Mud and stones must be kept off the nut, screws and tyre valve in the dish of a robot's wheel, and the cover has to come off with one tool while the wheel stands on the ground, so that the tyre can be pumped. The dish is 98.5 mm across inside. The axle ends on the wheel's axis with an M8 thread, 23.5 mm out from the wheel's middle plane, while the nut reaches 23 mm and the valve 22.4 mm, and the dish's straight wall runs from 18 to 27 mm out.

Since the axle's end stands slightly proud of everything in the dish, a flat disc can rest on it and clear the nut by 0.5 mm. One M8 bolt through a 9 mm centre hole holds it and does no other work, so taking it off does not loosen the wheel.

I spin it from 1.21 mm DC01 and zinc-plate it. Its rim turns inward as a 5 mm skirt, which stiffens the edge against stones and stays within the straight part of the dish. The corner's outer radius is 3.6 mm, three times the sheet's thickness, which the roller forms without thinning it much.

At 96 mm across, the cap leaves a gap of about 1.3 mm all round. That keeps out stones and most mud, lets water drain, and needs no exact centring on the bolt.

The part in FreeCAD (millimetres):

```python
"""Hub cap. Its outer face is at z = 0, 24.71 mm out from the wheel's middle plane, and z points in toward that plane."""

import math

import FreeCAD as App
import Part
from FreeCAD import Vector

CLEAR = {3: 3.4, 4: 4.5, 5: 5.5, 6: 6.6, 8: 9}  # clearance holes
HUB_CAP_D = 96
HUB_CAP_T = 1.21
HUB_CAP_SKIRT = 5


def sheet_section(hole_r, r, skirt, radius, t):
    """The section of a spun piece: sheet of thickness t on the side of line that faces the axis."""
    cx, cz = r - radius, radius  # centre of the bend
    inner = radius - t
    k = math.sqrt(0.5)

    p1 = Vector(hole_r, 0, 0)
    p2 = Vector(cx, 0, 0)
    p3 = Vector(r, 0, cz)
    p4 = Vector(r, 0, skirt)
    p5 = Vector(r - t, 0, skirt)
    p6 = Vector(r - t, 0, cz)
    p7 = Vector(cx, 0, t)
    p8 = Vector(hole_r, 0, t)
    outer_mid = Vector(cx + radius * k, 0, cz - radius * k)
    inner_mid = Vector(cx + inner * k, 0, cz - inner * k)

    edges = [
        Part.LineSegment(p1, p2).toShape(),
        Part.Arc(p2, outer_mid, p3).toShape(),
        Part.LineSegment(p3, p4).toShape(),
        Part.LineSegment(p4, p5).toShape(),
        Part.LineSegment(p5, p6).toShape(),
        Part.Arc(p6, inner_mid, p7).toShape(),
        Part.LineSegment(p7, p8).toShape(),
        Part.LineSegment(p8, p1).toShape(),
    ]
    return Part.Face(Part.Wire(edges))


section = sheet_section(CLEAR[8] / 2, HUB_CAP_D / 2, HUB_CAP_SKIRT, 3 * HUB_CAP_T, HUB_CAP_T)
cap = section.revolve(Vector(0, 0, 0), Vector(0, 0, 1), 360)

result = cap
Part.show(result)
```
